- Seals a flat three-core lead where it leaves a servo's housing, and takes ordinary tugs on it. Oil, fuel, mud, IP65.
- Lead: three 1.3 mm cores side by side at 1.3 mm pitch.
- Notch in a 1.5 mm wall: 7 mm wide at its open foot, 7.2 mm high, sides leaning in by 1.5 degrees, top corners R1.5. The lead's axis is 4.8 mm above the foot.
- A soft gasket closes the foot. Just inside the wall, the lid's lip rises 1.4 mm above the foot.
- Outside, up to 5 mm is free along the lead.
- The lead's bare end is threaded through by hand before assembly; 20,000 a year.

Nitrile suits the oil and fuel, and compression moulding suits the thick, soft shape. The neck is 0.3 mm larger than the notch at the sides and top, so it seals by its own squeeze. Flanges 1 mm thick lock it to both faces of the wall. The inner one is cut away up to 1.6 mm above the foot, so the lid's lip passes under it.

The passage copies the ribbon: three 1.1 mm holes joined by a slot. They are 0.2 mm tight on each core, which both seals the lead and resists a pull. A blade in the mould forms the passage from the side.

Outside, a tapered nose 3 mm long eases the lead's bend at the wall. Such a tight passage is hard to thread, so the nose's mouth opens into a funnel 0.8 mm deep.

The model, in CadQuery:

```python
"""Grommet."""

import math
import cadquery as cq

RIM_Z = 2.2  # bottom cover's sealing face
SEAM = 0.8  # gap that a gasket fills
CASE_Z = RIM_Z + SEAM
STEEP_DRAFT = 1.5
WALL = 1.5
LOWER_LIP_Z = 4.4
RELIEF_H = 0.2
CORE_D = 1.3
LEAD_Z = 7.8
NOTCH_W, NOTCH_OVER, NOTCH_R = 7, 2.4, 1.5  # the grommet's notch
GROMMET_GRIP, GROMMET_FLANGE, GROMMET_NOSE = 0.3, 1, 3
FUNNEL_L, FUNNEL_FLARE = 0.8, 0.3  # leads the ribbon's bare end into the grommet's nose
CORE_GRIP, RIBBON_WEB = 0.2, 0.6  # the grommet is moulded tight on the lead, which seals it and takes a pull


def notch_plan(grow=0):
    """The grommet's notch as seen along x, with the lead at the origin."""
    height = LEAD_Z - CASE_Z + NOTCH_OVER + grow
    return (
        cq.Sketch()
        .push([(0, CASE_Z - LEAD_Z + height / 2)])
        .trapezoid(NOTCH_W + 2 * grow, height, 90 - STEEP_DRAFT)
        .reset()
        .vertices(">Y")
        .fillet(NOTCH_R + grow)
        .reset()
    )


def lead_slot():
    """The grommet's passage, shaped like the ribbon."""
    cores = (
        cq.Workplane("YZ")
        .rarray(CORE_D, 1, 3, 1)
        .circle((CORE_D - CORE_GRIP) / 2)
        .extrude(2 * GROMMET_NOSE, both=True)
    )
    web = cq.Workplane("YZ").rect(2 * CORE_D, RIBBON_WEB).extrude(2 * GROMMET_NOSE, both=True)
    return cores.union(web)


def funnel():
    """The mouth of the grommet's passage, at the tip of its nose."""
    return (
        cq.Workplane("YZ", origin=(-WALL / 2 - GROMMET_FLANGE - GROMMET_NOSE, 0, 0))
        .slot2D(3 * CORE_D + 2 * FUNNEL_FLARE, CORE_D + 2 * FUNNEL_FLARE)
        .extrude(FUNNEL_L, taper=math.degrees(math.atan2(FUNNEL_FLARE, FUNNEL_L)))
    )


def flange(x):
    return (
        cq.Workplane("YZ", origin=(x, 0, 0))
        .placeSketch(notch_plan(GROMMET_FLANGE))
        .extrude(GROMMET_FLANGE)
    )


lip_relief = (  # clears the bottom cover's lip
    cq.Workplane("XY", origin=(WALL / 2, 0, LOWER_LIP_Z + RELIEF_H - 2 * LEAD_Z))
    .box(2 * GROMMET_FLANGE, 2 * NOTCH_W, LEAD_Z, centered=(False, True, False))
)

nose = (
    cq.Workplane(cq.Plane(origin=(-WALL / 2 - GROMMET_FLANGE, 0, 0), xDir=(0, 1, 0), normal=(-1, 0, 0)))
    .slot2D(NOTCH_W, NOTCH_W - 2 * CORE_D)
    .extrude(GROMMET_NOSE, taper=12)
)

grommet = (
    cq.Workplane("YZ")
    .placeSketch(notch_plan(GROMMET_GRIP))
    .extrude(WALL / 2, both=True)
    .union(flange(-WALL / 2 - GROMMET_FLANGE))
    .union(flange(WALL / 2))
    .cut(lip_relief)
    .union(nose)
    .cut(lead_slot())
    .cut(funnel())
)

result = grommet
```
